Design the plate that ties the top of a robot's torso frame together and carries its neck. The datum is the neck's vertical axis. The frame's two side plates are 10 mm thick, centred 105 mm to each side, with M4 threads in their top edges 45 mm ahead and behind. Just outside them, from 110 mm, the shoulder drives' flanges rise 6 mm above those edges. The neck's servo takes four M3 screws on a 44 mm circle and turns with up to 8 N m; its leads come up through the centre. Two more cables pass 44 mm left and 36 mm behind. A collar above needs M4 fixings 68 mm to each side. Front and back shells are screwed on horizontally, 95 mm to each side and 56 mm ahead and behind. A stop button's contact block, 28 mm across, reaches in from the rear to 53 mm behind the axis. 100 a year.

What sets the thickness is the shells' screws, which enter the plate's edges. At 8 mm, an M4 thread leaves 2 mm above and below. The neck's 8 N m asks far less. I mill the plate from 6061-T6 on both sides.

It is 218 mm wide, so each end stops 1 mm short of a shoulder flange and the plate can drop on to the side plates. It is 112 mm deep, which puts its edges where the shells' screws need them.

A notch 44 mm wide and 22 mm deep in the rear edge clears the stop button's contact block and leaves room for its lead. Two 20 mm holes, at the centre and at the left rear, pass the cables and take nylon bushes. The collar's M4 threads go right through.

The model, in FreeCAD:

```python
"""Neck plate."""

import math
import FreeCAD as App
import Part
from FreeCAD import Vector

PITCH = {3: 0.5, 4: 0.7, 5: 0.8, 6: 1, 8: 1.25, 10: 1.5}
CLEARANCE = {3: 3.4, 4: 4.5, 5: 5.5, 6: 6.6, 8: 9, 10: 11}
SERVO_BOLTS = 44
FRAME_X, FRAME_T, FRAME_D = 100, 10, 124
NECK_PLATE_T, NECK_PLATE_D = 8, FRAME_D - 12
NECK_PLATE_RELIEF = 1  # at each end, to the shoulder's flange
FRAME_SCREWS_Y = (-45, 45)
NECK_HOLE = 20
TOP_SHELL_SCREW = (95, NECK_PLATE_D / 2)
COLLAR_SCREW_X = 68
SIDES = (-1, 1)


def circle_of(d, count, first=0.0):
    angles = [math.radians(first + 360 * k / count) for k in range(count)]
    return [(d / 2 * math.cos(a), d / 2 * math.sin(a)) for a in angles]


def drill(points, d, depth):
    return [Part.makeCylinder(d / 2, depth, Vector(x, y, 0)) for x, y in points]


def tap(mouth, direction, m, depth):
    """A blind thread, drilled three pitches deeper."""
    core = m - PITCH[m]
    thread = Part.makeCylinder(m / 2, depth, mouth, direction)
    end = Part.makeCylinder(core / 2, 3 * PITCH[m], mouth + direction * depth, direction)
    return thread.fuse(end)


def quadrants(points):
    return [(a * x, b * y) for a in SIDES for b in SIDES for x, y in points]


def frame_screws():
    return [(side * (FRAME_X + FRAME_T / 2), y) for side in SIDES for y in FRAME_SCREWS_Y]


def servo_screws():
    return circle_of(SERVO_BOLTS, 4, 45)


NECK_CABLE_AT = (-44, -36)


def make_neck_plate():
    length = 2 * (FRAME_X + FRAME_T - NECK_PLATE_RELIEF)
    plate = Part.makeBox(length, NECK_PLATE_D, NECK_PLATE_T, Vector(-length / 2, -NECK_PLATE_D / 2, 0))
    notch = Part.makeBox(44, 56, NECK_PLATE_T, Vector(-22, -FRAME_D / 2 - 28, 0))
    plate = plate.cut(notch)
    corners = [e for e in plate.Edges if abs(e.BoundBox.ZLength - NECK_PLATE_T) < 0.01]
    plate = plate.makeFillet(5, corners)

    tools = drill(frame_screws(), CLEARANCE[4], NECK_PLATE_T)
    tools += drill(servo_screws(), CLEARANCE[3], NECK_PLATE_T)
    tools += drill([(0, 0), NECK_CABLE_AT], NECK_HOLE, NECK_PLATE_T)
    tools += drill([(side * COLLAR_SCREW_X, 0) for side in SIDES], 4, NECK_PLATE_T)
    for x, y in quadrants([TOP_SHELL_SCREW]):
        inward = Vector(0, -1 if y > 0 else 1, 0)
        tools.append(tap(Vector(x, y, NECK_PLATE_T / 2), inward, 4, 9))
    return plate.cut(tools)


result = make_neck_plate()
Part.show(result)
```
